Four of these parts join the front cover of a delivery robot to its steel frame, two on each side. 400 a year.

At each place the frame offers an upright steel tab, 3 mm thick and 24 mm high, with a 5.5 mm hole for an M4 screw that comes from behind. Take that hole at the tab's front face as datum. The cover's inner wall is 15.2 mm outboard of it there, and comes closer toward the front by 1.2 degrees. The tab ends 10 mm outboard of the hole; the frame's post begins 15 mm inboard. The cover is formed ABS, so its wall thickness varies by some tenths. No screw may show outside, and the cover must come off for service. A person leaning on it can put 100 N on one part. Left and right are mirror images.

With no screw allowed through the cover, the part is bonded to its inner wall and screwed to the tab. The bond is permanent, and the M4 screw is what service undoes.

It is a block 24 mm deep, 24 mm high and about 25 mm wide, printed in PA12. Printing gives the 1.2 degree face for nothing, and 400 small blocks a year do not call for a mould. The slanted face lies flat on the wall and gives 24 x 24 mm of bond. 100 N over that is under 0.2 MPa.

A 5 mm hole, 12 mm deep, takes a threaded insert, since a screw cut straight into nylon would wear with repeated removal. The tab's hole leaves the M4 screw 0.75 mm of play each way, so the block can be slid out to the wall before bonding. The adhesive fills what remains.

The block is symmetrical about the screw's level, so turned over it fits the other side.

The part in CadQuery (millimetres):

```python
"""Front block. Screwed to a tab of the tower, then bonded in place to the front shell's side"""

from math import cos, radians, tan
import cadquery as cq

WALL = 2.9
BODY_W = 420
BODY_DRAFT = 1.2
SEAM_X = -153
PLATE_T = 3
TUBE = 20
TOWER_XS = (-250, -56)
TAB_SCREW_Y = 190
DRAFT = tan(radians(BODY_DRAFT))
TAB_X = TOWER_XS[0] + TUBE / 2 - PLATE_T  # the tabs' front face


def side_y(x):
    """The inner face of the shell's drafted side, at x."""
    outer = BODY_W / 2 - TAB_SCREW_Y + DRAFT * (x - (SEAM_X - TAB_X))
    return outer - WALL / cos(radians(BODY_DRAFT))


result = (
    cq.Workplane("XY")
    .polyline([(-24, -10), (0, -10), (0, side_y(0)), (-24, side_y(-24))])
    .close()
    .extrude(12, both=True)
    .faces(">X")
    .workplane(origin=(0, 0, 0))
    .hole(5, 12)
)
```
